A sheet-metal cap closes each end of the guideway housing. Please design the bracket that holds it to the aluminium bulkhead behind.

Take the corner where the bulkhead's face meets the inside of the cap's wall, at 90 degrees. The bulkhead has two M5 threads, 20 mm from that corner and 44 mm apart along it. The cap's wall is 1.5 mm thick and has two clearance holes for M4 screws, 30 mm from the corner and also 44 mm apart. Those screws go in from outside, and nobody can reach behind the wall once the cap is on.

The cap weighs about 6 kg. If someone leans on its far end with 200 N, a bracket is pulled off the bulkhead with about 150 N. Dry indoor air. Each machine takes four, so 800 a year.

Two faces at right angles and no access from behind: a folded angle with its own threads does both. It is laser-cut from DC01 sheet, folded once, tapped and zinc-plated.

The thread sets the thickness. At 4.76 mm the sheet holds nearly seven turns of M4, so no nuts are needed. Strength follows easily: 150 N acting 17.6 mm from the foot's screws, over 59 x 4.76 mm of metal between the holes, gives 12 MPa.

The foot is 32 mm long and the upright 42 mm, which puts 12 mm of metal beyond each row of holes. The length of 70 mm leaves 13 mm past the outer ones. The foot's holes are 5.5 mm, for a little adjustment. The bend's inner radius equals the thickness and ends 9.5 mm from the corner, so the M5 heads sit flat.

The part in build123d (millimetres):

```python
"""Cap bracket."""

import math
from build123d import *

X, Y, Z = Vector(1, 0, 0), Vector(0, 1, 0), Vector(0, 0, 1)
CUT = Mode.SUBTRACT
SIDES = (-1, 1)
SHEET = 1.52  # all covers; most bends have an inner radius of one thickness
PLATE_5 = 4.76
CLEAR = {3: 3.4, 4: 4.5, 5: 5.5, 6: 6.6, 8: 9, 10: 11, 12: 13.5}
CAP_BRACKET_L, CAP_BRACKET_FOOT, CAP_BRACKET_REACH, CAP_BRACKET_PITCH = 70, 20, 30, 22


def seat(at, out=Z, x=None):
    """A place at a point, with its z axis along out."""
    return Location(Plane(origin=at, x_dir=x, z_dir=out))


def about(half, centre=0):
    return centre - half, centre + half


def rod(spots, way, d, length, mode=Mode.ADD):
    """A cylinder from each spot along way."""
    with Locations(*[seat(spot, way) for spot in spots]):
        Cylinder(d / 2, length, align=(Align.CENTER, Align.CENTER, Align.MIN), mode=mode)


def cone(spots, out, d, angle=90):
    """A conical seat, d across, in a face that looks along out."""
    with Locations(*[seat(spot, -out) for spot in spots]):
        Cone(d / 2, 0, d / 2 / math.tan(math.radians(angle / 2)), align=(Align.CENTER, Align.CENTER, Align.MIN), mode=CUT)


def drill(spots, out, d, depth, blind=False):
    """Holes into a face that looks along out; a blind one ends in the drill's point."""
    rod(spots, -out, d, depth, CUT)
    if blind:
        cone([Vector(spot) - out * depth for spot in spots], out, d, 118)


def fold(plane, line, limits, t=SHEET, radius=None):
    """Sheet whose one face follows the line, with the metal on its left, between two heights over a plane."""
    line = [Vector(point) for point in line]
    ways = [(b - a).normalized() for a, b in zip(line, line[1:])]
    lefts = [Z.cross(way) for way in ways]
    other = [point + (a + b) * (t / (1 + a.dot(b))) for point, a, b in zip(line, lefts[:1] + lefts, lefts + lefts[-1:])]
    turns, r = [a.cross(b).Z > 0 for a, b in zip(ways, ways[1:])], radius or t
    with BuildSketch(plane.offset(limits[0])) as section:
        with BuildLine():
            FilletPolyline(*line, radius=[r + t if left else r for left in turns])
            FilletPolyline(*other, radius=[r if left else r + t for left in turns])
            Line(line[0], other[0])
            Line(line[-1], other[-1])
        make_face()
    extrude(section.sketch, limits[1] - limits[0], dir=plane.z_dir)


with BuildPart() as bracket:
    fold(Plane.XY, [(-CAP_BRACKET_FOOT - 12, 0), (0, 0), (0, CAP_BRACKET_REACH + 12)], about(CAP_BRACKET_L / 2), PLATE_5)
    drill([(-CAP_BRACKET_FOOT, 0, s * CAP_BRACKET_PITCH) for s in SIDES], -Y, CLEAR[5], PLATE_5)
    drill([(0, CAP_BRACKET_REACH, s * CAP_BRACKET_PITCH) for s in SIDES], X, 4, PLATE_5)

result = bracket.part
```
